The claw of a robot arm turns endlessly on this spindle, and its supply passes through the middle. 40 a year.

Datum: the spindle's rear end, z forward; mm.
- Rear bearing 17 x 35 x 10 at z 0 to 10, fixed in the housing; the spindle must slide into it. Shims of 17 x 22, nominally 0.5 thick, go in front of it.
- Front bearing 20 x 42 x 12 at z 45 to 57.
- A 19-tooth pinion, module 1, 8 wide, at z 36 to 44, drives from 38 off the axis. The housing is 61 across there. Up to 13 N m at the spindle.
- The claw's socket is 18 across, from z 62 to 80. Two opposed screws with 4 mm points enter at z = 68.
- A slip ring 12.4 across and 19.5 long goes in the rear end; its leads leave at the front.
- Side load 700 N at z = 236.

The gear, both bearing seats and the claw's spigot must share one axis, so I make them in one piece: turned from 42CrMo4, hobbed, hardened, then ground on the seats. A separate gear would need a key in a shaft that is already hollow.

The pinion's 38 mm centre distance fixes 57 teeth. The side load bends the spindle most sharply at the socket's mouth: 700 N x 174 mm = 122 N m. On 18 mm with an 8 mm bore that is 221 MPa, and the cross hole just inside the socket sees about 335 MPa, both comfortable for this steel.

The rear seat is 16.98 mm so that it slides into its bearing, up to the shims against a 22 mm shoulder. The front seat is 20.01 mm for a light press, against a 25 mm shoulder. Small radii ease the steps beside the gear and that shoulder.

The rear end is bored 12.5 mm for the slip ring, which leaves 2.2 mm of wall where bending is low. A 4.1 mm cross hole takes both screw points, which carry the claw's torque and pull.

The part in FreeCAD (millimetres):

```python
"""Roll spindle. Hollow for the slip ring and its leads; its tail slides in its bearing, up to the shims. stock is what the lathe leaves on the bearing seats for grinding."""

import math
import FreeCAD as App
import Part
from FreeCAD import Vector

O = Vector(0, 0, 0)
Y = Vector(0, 1, 0)
Z = Vector(0, 0, 1)
LEAD_IN = 0.5
SLIP = 0.02
SHAFT_PRESS = 0.01
WRIST_XS = (1055, 1153)
ROLL_BEARING, TAIL_BEARING, SPINDLE_X = (20, 42, 12), (17, 35, 10), 1108  # the elbow's 700 N at the claw put 3.5 kN on the 6004 and 2.8 kN on the 6003
ROLL_TEETH = 57
ROLL_FACE = 8
SHIM = 0.5  # nominal; the pack is chosen at assembly, for an end play of 0.1 at the spindle
CAPSULE = (12.4, 19.5)
WIRE_WAY = 8
CLAW_X = 1244
NECK_X = -74
SPIGOT_D = 18
SPIGOT_L = 18
NECK_SCREW_X = -68
NECK_DOG = (4, 3)


def drill(part, d, mouth, direction, depth, sink=0):
    """A plain hole; sink is the diameter of a 90 degree countersink or lead-in."""
    part = part.cut(Part.makeCylinder(d / 2, depth, mouth, direction))
    if sink:
        part = part.cut(Part.makeCone(sink / 2, d / 2, (sink - d) / 2, mouth, direction))
    return part


def seat(part, d, mouth, direction, depth):
    """A fitting bore with its lead-in."""
    return drill(part, d, mouth, direction, depth, d + 2 * LEAD_IN)


def outline(points):
    """A flat face through points."""
    return Part.Face(Part.makePolygon(points + points[:1]))


def turned(start, *steps, edge=LEAD_IN):
    """A stepped round along z from start; each step is (diameter, where it ends). Both ends are chamfered."""
    line, z = [], start
    for d, end in steps:
        line += [(d / 2, z), (d / 2, end)]
        z = end
    first, last = line[0][0], line[-1][0]
    corners = [(0, start), (first - edge, start), (first, start + edge), *line[1:-1], (last, z - edge), (last - edge, z), (0, z)]
    return outline([Vector(r, 0, h) for r, h in corners]).revolve(O, Z, 360)


def polar(radius, angle):
    return radius * math.cos(angle), radius * math.sin(angle)


def circles(part, d, height):
    """The round edges of one diameter at that height."""
    return [e for e in part.Edges if type(e.Curve) == Part.Circle and abs(2 * e.Curve.Radius - d) < 0.01 and abs(e.Curve.Center.z - height) < 0.01]


def spur_teeth(teeth, z, backlash=0.08):
    """Involute teeth of module 1 and 20 degrees, drawn at height z; one points along +x."""
    pitch, base = teeth / 2, teeth / 2 * math.cos(math.radians(20))
    roll = lambda r: math.tan(math.acos(base / r)) - math.acos(base / r) if r > base else 0
    flank = [(r, (math.pi / 2 - backlash) / teeth + roll(pitch) - roll(r)) for r in (pitch - 1.25, pitch - 0.5, pitch, pitch + 0.5, pitch + 1)]
    tooth = [(r, -a) for r, a in flank] + flank[::-1]
    return outline([Vector(*polar(r, a + k * math.tau / teeth), z) for k in range(teeth) for r, a in tooth])


stock = 0

(bore, _, width), (tail, _, tail_width) = ROLL_BEARING, TAIL_BEARING
front, pivot = WRIST_XS[1] - SPINDLE_X, CLAW_X - SPINDLE_X

spindle = turned(0, (tail - SLIP + stock, tail_width + SHIM), (22, front - 2), (25, front), (bore + SHAFT_PRESS + stock, front + width + 1),
                 (bore - 0.1, pivot + NECK_X - 0.5), (SPIGOT_D - SLIP, pivot + NECK_X + SPIGOT_L - 0.5))
gear = spur_teeth(ROLL_TEETH, front - 1 - ROLL_FACE).extrude(Z * ROLL_FACE)
spindle = spindle.fuse(gear).removeSplitter()
spindle = spindle.makeFillet(0.8, circles(spindle, 22, front - 1 - ROLL_FACE))
spindle = spindle.makeFillet(0.5, circles(spindle, 25, front - 1) + circles(spindle, bore + SHAFT_PRESS + stock, front))
spindle = drill(spindle, WIRE_WAY, O, Z, pivot)
spindle = seat(spindle, CAPSULE[0] + 0.1, O, Z, CAPSULE[1])
spindle = drill(spindle, NECK_DOG[0] + 0.1, Vector(0, -SPIGOT_D, pivot + NECK_SCREW_X), Y, 2 * SPIGOT_D)

result = spindle
Part.show(result)
```
